A quarter-turn ball valve shuts off an oven's vacuum line. This part joins its knob to its ball. Distances run along the axis from the ball's centre.

- The 19 mm ball has a slot 3 wide, with its floor at 6.7.
- The body's bore is 8 across, from 10 to 22.9. The part must be vacuum-tight in it.
- There a pocket begins, 12.5 across. On one side it opens to 12 radius, so that a 3 mm pin carried by this part, at 45 degrees to the slot, can swing 90 degrees between stops.
- A panel closes the pocket at 28, with a 10.5 hole.
- The ABS knob is pressed on and seats at 35.2; nothing but this part holds it. Its hole, 9.1 across with flats 5.75 apart at the mouth, narrows by half a degree a side and ends at 49.7; the flats stand square to the slot.
- Torque: 0.6 N m. Water and alcohol vapour.
- 2,000 a year.

Seen from the ball, the part is a blade, a seal, a collar and a knob seat. I turn it from stainless 304, for the vapours, and mill the flats.

The blade is 2.94 mm thick and starts at 7, just clear of the slot's floor. It is the weakest place: 600 N mm twist it with about 34 MPa. The shaft is 7.94 mm in the 8 mm bore. Its groove, 5.6 mm across and 2 wide, takes an O-ring of 1.5 mm cord, which the bore squeezes by 20 percent.

A 12 mm collar from 22.9 to 27.9 sits on the pocket's floor against the air's push. It is wider than the panel's hole, so the stem cannot be pulled out. The stop pin goes through it, so a hard turn against a stop never reaches the blade. Beyond, the stem is 9 mm, with flats 5.5 mm apart from 35.2 to its end at 48.2, short of the knob's roof. A smooth seat of 9 mm would be 0.1 mm smaller than the knob's hole at the mouth and only 0.1 mm larger than it at the far end; the ABS creeps out of so slight a grip, and the knob would come off in the hand. So the seat has a straight knurl, 9.3 mm across and rolled before the flats are milled, and its round sides bite into the knob by 0.2 mm across at the mouth and 0.4 mm at the far end. A pitch of 0.6 mm raises the 9 mm to that size. The program draws the knurl smooth, at its size over the tips.

The part in CadQuery (millimetres):

```python
"""Valve stem."""

import cadquery as cq

SIDES = (-1, 1)
GA18 = 1.21
RUNNING = 0.06
PIN_D = 3
VALVE_TURN = 90
VALVE_NOSE = 28
CAVITY_D = 20
VALVE_Y = GA18 + VALVE_NOSE
STEM_D, STEM_COLLAR, COLLAR_H, STEM_END, STEM_FLATS, STEM_RING_Z, TONGUE, TONGUE_Z = 8, 12, 5, 9, 5.5, 16, 3, 7
STEM_GROOVE = 5.6
STEM_GROOVE_W = 2
POCKET_DEEP = COLLAR_H + 0.1
STOP_PIN_Z = VALVE_NOSE - POCKET_DEEP + COLLAR_H / 2
KNOB_SEAT = (VALVE_Y + 6, VALVE_Y + 19)
KNOB_KNURL = STEM_END + 0.3  # over the tips of a straight knurl, pitch 0.6, which is drawn smooth


def span(size, middle=0):
    return middle - size / 2, middle + size / 2


def block(x, y, z):
    return (
        cq.Workplane("XY")
        .box(abs(x[1] - x[0]), abs(y[1] - y[0]), abs(z[1] - z[0]))
        .translate((sum(x) / 2, sum(y) / 2, sum(z) / 2))
    )


def turn(*profile):
    """Revolves corners given as (diameter, z) about z."""
    return (
        cq.Workplane("XZ")
        .polyline([(d / 2, z) for d, z in profile])
        .close()
        .revolve(360, (0, 0), (0, 1))
    )


def turned_stem():
    """z runs from the ball's centre to the knob"""
    d, groove, collar, end = STEM_D - RUNNING, span(STEM_GROOVE_W, STEM_RING_Z), span(COLLAR_H, STOP_PIN_Z), KNOB_SEAT[1]
    return turn((0, TONGUE_Z), (d - 1, TONGUE_Z), (d, TONGUE_Z + 1), (d, groove[0]), (STEM_GROOVE, groove[0]), (STEM_GROOVE, groove[1]), (d, groove[1]),
                (d, collar[0]), (STEM_COLLAR, collar[0]), (STEM_COLLAR, collar[1]), (STEM_END, collar[1]),
                (STEM_END, KNOB_SEAT[0]), (KNOB_KNURL, KNOB_SEAT[0]), (KNOB_KNURL, end - 0.5), (STEM_END - 1, end), (0, end))


stem = turned_stem()
for s in SIDES:
    stem = stem.cut(block(span(STEM_D), (s * (TONGUE - RUNNING) / 2, s * STEM_D), (TONGUE_Z, CAVITY_D / 2)))
    stem = stem.cut(block((s * STEM_FLATS / 2, s * STEM_END), span(STEM_END), KNOB_SEAT))

pin_hole = (
    cq.Workplane("YZ", origin=(0, 0, STOP_PIN_Z))
    .circle(PIN_D / 2)
    .extrude(STEM_COLLAR, both=True)
    .rotate((0, 0, 0), (0, 0, 1), -VALVE_TURN / 2)
)

result = stem.cut(pin_hole)
```
